Two guide pins stick out of a fibre ferrule's rear face and must not slide out of it. The same piece has to pass the ferrule's rearward push, up to 11.8 N, to a wall.

From the centre of the ferrule's rear face, in mm: the pins are at y ±2.3. Each has a neck 0.4 in diameter and 0.25 long right behind the face, then a 0.7 head. Twelve fibres leave the centre and need a free window 3.6 wide and 1.4 high. They are already in place when this piece is fitted, from above (+z).

Around it is a pocket 7.1 wide and 3.2 high. The wall behind has an opening 5.6 wide above z=-0.5, for the heads, and a slot 3.8 wide down to z=-0.8.

Dry, 0 to 70 °C. Make it for 200,000 modules a year, one in each.

Since the fibres and pins are already there, the piece has to straddle them: a flat plate with three slots open at the bottom. That is one stroke of a die in stainless 304 strip, tumbled afterwards so that no burr touches the fibres.

The neck is 0.25 mm long, so the strip is 0.2 mm. The pin slots are 0.5 mm wide: they pass the 0.4 mm neck and stop the 0.7 mm head. They end 0.2 mm above the pins' axis, where the plate rests on the necks. The middle slot is 3.6 mm wide and ends at 0.7 mm, clear of the fibres.

The outline is 7 x 3 mm, which nearly fills the pocket. Outside the wall's opening, 0.7 mm of each outer leg still bears over its full height. The push spreads over 2 x 0.7 x 3 = 4.2 mm², under 3 MPa.

The part in CadQuery (millimetres):

```python
"""Pin keeper. Straddles the pins' necks and the fibres.

Drawn flat: x is the brief's y, y is the brief's z, and z = 0 lies on the ferrule's rear face, with +z to the rear.
"""

import cadquery as cq

PLAY = 0.1
MT_FLANGE_W = 7
MT_FLANGE_H = 3
PIN_PITCH = 4.6
PIN_NECK = 0.4
BOOT_W, BOOT_H = 3.6, 1.4  # room round the fibres where they leave a ferrule
KEEPER_T = 0.2
KEEPER_SLOTS = [(-PIN_PITCH / 2, PIN_NECK + PLAY, PIN_NECK), (0, BOOT_W, BOOT_H), (PIN_PITCH / 2, PIN_NECK + PLAY, PIN_NECK)]

keeper = (
    cq.Workplane("XY")
    .box(MT_FLANGE_W, MT_FLANGE_H, KEEPER_T, centered=(True, True, False))
    .edges("|Z")
    .fillet(0.2)
)
for at, width, height in KEEPER_SLOTS:
    slot = (
        cq.Workplane("XY")
        .box(width, MT_FLANGE_H, KEEPER_T, centered=(True, True, False))
        .edges("|Z")
        .fillet(0.2)
        .translate((at, (height - MT_FLANGE_H) / 2, 0))
    )
    keeper = keeper.cut(slot)

result = keeper
```
